Inside a powered prosthetic thumb, one part holds the drive and connects the thumb's root to its tip.

Datum: root pivot; Y along the thumb, Z toward the index finger.

- Root: 3 mm pin at the datum, through a bracket 8 mm thick that turns 32°.
- Tip: 3 mm pin at (61.5, -8.5); the tip piece straddles it with a 6.4 mm gap.
- Drive axis at Z -8.5. Gear motor, 10 mm across and 41 mm long, front face at Y 24.5, entered from behind and removable.
- From Y 25.5 forward: thrust bearing 10 x 4 mm, screw flange 3.5 mm, shim 0.5 mm.
- A grip pushes the screw back toward the motor with up to 310 N; opening pushes lightly forward.
- Nut: 6.92 mm across, between Y 33.8 and 52.8 over its travel, with a 3 mm lug toward +Z that must not turn.
- Two links pass close by. One joins the nut's lug to the bracket; its fork is 8 mm wide and reaches down to Z -3.9 above the nut. The other joins the bracket to the tip piece, and runs along the flank with its inner face at X -6.2.
- Plastic shells enclose the part.
- 120 a year.

Bearing, screw and nut must share one axis, so a single stepped bore from behind holds them all: 10.02 mm for gearhead and bearing down to a shoulder at Y 33.7, then 7 mm as the nut's guide to Y 53.5.

The thrust comes backward, where the parts went in, so no solid shoulder can stand there. A circlip in a 10.4 mm groove takes it. The groove's edge offers about 5.5 mm², or 56 MPa at 310 N, which 7075-T6 bears. The edge must lie ahead of the gearhead's face at Y 24.5: at Y 24.4 the gearhead would stop the clip 0.1 mm short and take the thrust first. So the groove runs from Y 24.6 to 25.7, and the loaded clip stays 0.1 mm clear of the gearhead. In a grip, bearing, flange and shim then lie between Y 25.6 and 33.6. The shoulder at Y 33.7 leaves them 0.1 mm of play, and is still 0.1 mm behind the nut's rearmost place. The gearhead is pushed home against the clip, then drawn back 0.2 mm to Y 24.5 before it is clamped.

A 3.1 mm slit along the top passes the nut's lug and keeps it from turning. It also lets a cross screw clamp the gearhead over 10 mm.

The body is 12 mm wide. At the root an 8.1 mm slot makes a fork round the bracket, with two arms of 1.95 mm. At the far end a 6 mm tongue carries the tip's pin. The part is milled from both flanks, bored from the rear, then slotted from above.

The model, in FreeCAD:

```python
"""Thumb frame."""

import math
import FreeCAD as App
import Part
from FreeCAD import Vector

PRESS = -0.02
PIVOT_D = 3
LEAD_IN = 0.3
MILL_R = 1.7
CLEAR = {2: 2.2, 2.5: 2.7, 3: 3.2, 4: 4.5}
MOTOR_D = 10
BEARING_W = 4
SHIM_T, CLIP_T, CLIP_GROOVE = 0.5, 1, (10.4, 1.1)  # DIN 988 5 x 10 shim, DIN 472 10 x 1 circlip
FLANGE_L = 3.5
THUMB_FLANGE_Y = CLIP_T + BEARING_W
THUMB_SHOULDER = THUMB_FLANGE_Y + FLANGE_L + SHIM_T
CLIP_SHIFT = 0.2  # groove and shoulder lie so far forward that the loaded clip clears the gearhead by 0.1
NUT_D = 7
HOUSING_W, SEAT_D, CLAMP_L, SLIT_W = 12, MOTOR_D + 0.02, 10, 3.1
HOUSING_FLOOR, GUIDE_TOP, SEAT_TOP, EAR_TOP = -7, 4.5, 5.8, 9.8
CLAMP_SCREW, CLAMP_HEAD, MOTOR_ROOM = (3.4, -4.5, 6.8), 4.1, 10.7
THUMB_JOINT = (61.5, -8.5)
THUMB_MOTOR_Y = 24.5
FRAME_FRONT = 55.8
GUIDE_END = 53.5
THUMB_TONGUE = 6
BRACKET_T = 8
END_PLAY = 0.05
SIDE = App.Rotation(Vector(1, 1, 1), 120)  # x to Y, y to Z


def outline(*corners):
    """A face through corners (x, y) or (x, y, radius)."""
    points = [Vector(c[0], c[1], 0) for c in corners]
    bends = []
    for i, corner in enumerate(corners):
        p = points[i]
        if len(corner) == 2:
            bends.append((p, None, p))
            continue
        radius = corner[2]
        back = (points[i - 1] - p).normalize()
        ahead = (points[(i + 1) % len(points)] - p).normalize()
        half = back.getAngle(ahead) / 2
        reach = radius / math.tan(half)
        middle = p + (back + ahead).normalize() * (radius / math.sin(half) - radius)
        bends.append((p + back * reach, middle, p + ahead * reach))
    edges = []
    for i, (start, middle, end) in enumerate(bends):
        edges.append(Part.LineSegment(bends[i - 1][2], start).toShape())
        if middle is not None:
            edges.append(Part.Arc(start, middle, end).toShape())
    return Part.Face(Part.Wire(edges))


def lever(a, ra, b, rb):
    """Two circles and the tangents between them."""
    a, b = Vector(a[0], a[1], 0), Vector(b[0], b[1], 0)
    span = b - a
    way = span * (1 / span.Length)
    heading = math.atan2(span.y, span.x)
    turn = math.acos((ra - rb) / span.Length)
    left, right = (Vector(math.cos(heading + side * turn), math.sin(heading + side * turn), 0) for side in (1, -1))
    return Part.Face(Part.Wire([
        Part.LineSegment(a + right * ra, b + right * rb).toShape(),
        Part.Arc(b + right * rb, b + way * rb, b + left * rb).toShape(),
        Part.LineSegment(b + left * rb, a + left * ra).toShape(),
        Part.Arc(a + left * ra, a - way * ra, a + right * ra).toShape(),
    ]))


def across(profile, width, x=0):
    """Extrudes a side profile (y, z) to a width about x."""
    place = App.Placement(Vector(x - width / 2, 0, 0), SIDE)
    return profile.transformed(place.toMatrix()).extrude(Vector(width, 0, 0))


def hole(body, d, at, way, depth, lead=0.0):
    """A round hole from a point, with a lead-in or countersink of 45 degrees."""
    at, way = Vector(*at), Vector(*way)
    body = body.cut(Part.makeCylinder(d / 2, depth, at, way))
    if lead:
        body = body.cut(Part.makeCone(d / 2 + lead, d / 2, lead, at, way))
    return body


def cross_hole(body, d, at, face=None):
    """A pin's hole along X through (y, z), with its lead-in on the face at x."""
    body = hole(body, d, (20, *at), (-1, 0, 0), 40)
    if face:
        body = hole(body, d, (face, *at), (-1, 0, 0), 1, LEAD_IN)
    return body


def housing_profile(shoulder, front, floor):
    """Side view of the clamp, bearing seat and nut guide, from the gearhead's face."""
    return outline((-CLAMP_L, HOUSING_FLOOR), (shoulder, HOUSING_FLOOR), (shoulder + 4, floor, 4), (front, floor),
                   (front, GUIDE_TOP), (shoulder + 1.5, GUIDE_TOP, 2), (shoulder + 0.2, SEAT_TOP),
                   (0.5, SEAT_TOP, 2), (-1, EAR_TOP, 2), (-CLAMP_L, EAR_TOP, 2))


def actuator_seat(body, at, shoulder, guide):
    """Cuts the stepped bore for gearhead, bearing and nut, the slit, and the clamp screw's hole."""
    at = Vector(*at)
    mouth, screw = at - Vector(0, CLAMP_L, 0), at + Vector(*CLAMP_SCREW)
    body = hole(body, SEAT_D, mouth, (0, 1, 0), CLAMP_L + shoulder, LEAD_IN)
    body = hole(body, NUT_D, mouth, (0, 1, 0), CLAMP_L + guide)
    slit = lever((0, -CLAMP_L - 2), SLIT_W / 2, (0, guide - SLIT_W / 2), SLIT_W / 2)
    slit.translate(at)
    body = body.cut(slit.extrude(Vector(0, 0, EAR_TOP + 1)))
    body = hole(body, CLAMP_HEAD, screw, (1, 0, 0), HOUSING_W)
    body = hole(body, CLEAR[2], screw, (-1, 0, 0), CLAMP_SCREW[0])
    return hole(body, 2, screw, (-1, 0, 0), HOUSING_W)


def thumb_housing_profile():
    profile = housing_profile(THUMB_SHOULDER, FRAME_FRONT - THUMB_MOTOR_Y, -5.5)
    profile.translate(Vector(THUMB_MOTOR_Y, THUMB_JOINT[1], 0))
    return profile


rear, axis = THUMB_MOTOR_Y - CLAMP_L, THUMB_JOINT[1]
frame = across(thumb_housing_profile(), HOUSING_W)
frame = frame.fuse(across(lever((0, 0), 3.6, (rear + 3, axis + EAR_TOP - 3.1), 3.1), HOUSING_W)).removeSplitter()
frame = frame.fuse(across(lever((FRAME_FRONT - 2, axis), GUIDE_TOP, THUMB_JOINT, GUIDE_TOP), THUMB_TONGUE)).removeSplitter()

slot_w = BRACKET_T + 2 * END_PLAY
slot = Part.makeBox(slot_w, 2 * rear, 12, Vector(-slot_w / 2, -rear, -6))
slot = slot.makeFillet(MILL_R, [e for e in slot.Edges if abs(e.BoundBox.ZLength - 12) < 0.01])
frame = frame.cut(slot)

frame = actuator_seat(frame, (0, THUMB_MOTOR_Y, axis), THUMB_SHOULDER + CLIP_SHIFT, GUIDE_END - THUMB_MOTOR_Y)
frame = hole(frame, MOTOR_ROOM, (0, rear, axis), (0, -1, 0), 30)
frame = hole(frame, CLIP_GROOVE[0], (0, THUMB_MOTOR_Y + CLIP_T + CLIP_SHIFT, axis), (0, -1, 0), CLIP_GROOVE[1])
frame = cross_hole(frame, PIVOT_D + PRESS, (0, 0), HOUSING_W / 2)
frame = hole(frame, PIVOT_D + PRESS, (-THUMB_TONGUE / 2, *THUMB_JOINT), (1, 0, 0), THUMB_TONGUE, LEAD_IN)

result = frame.removeSplitter()
Part.show(result)
```
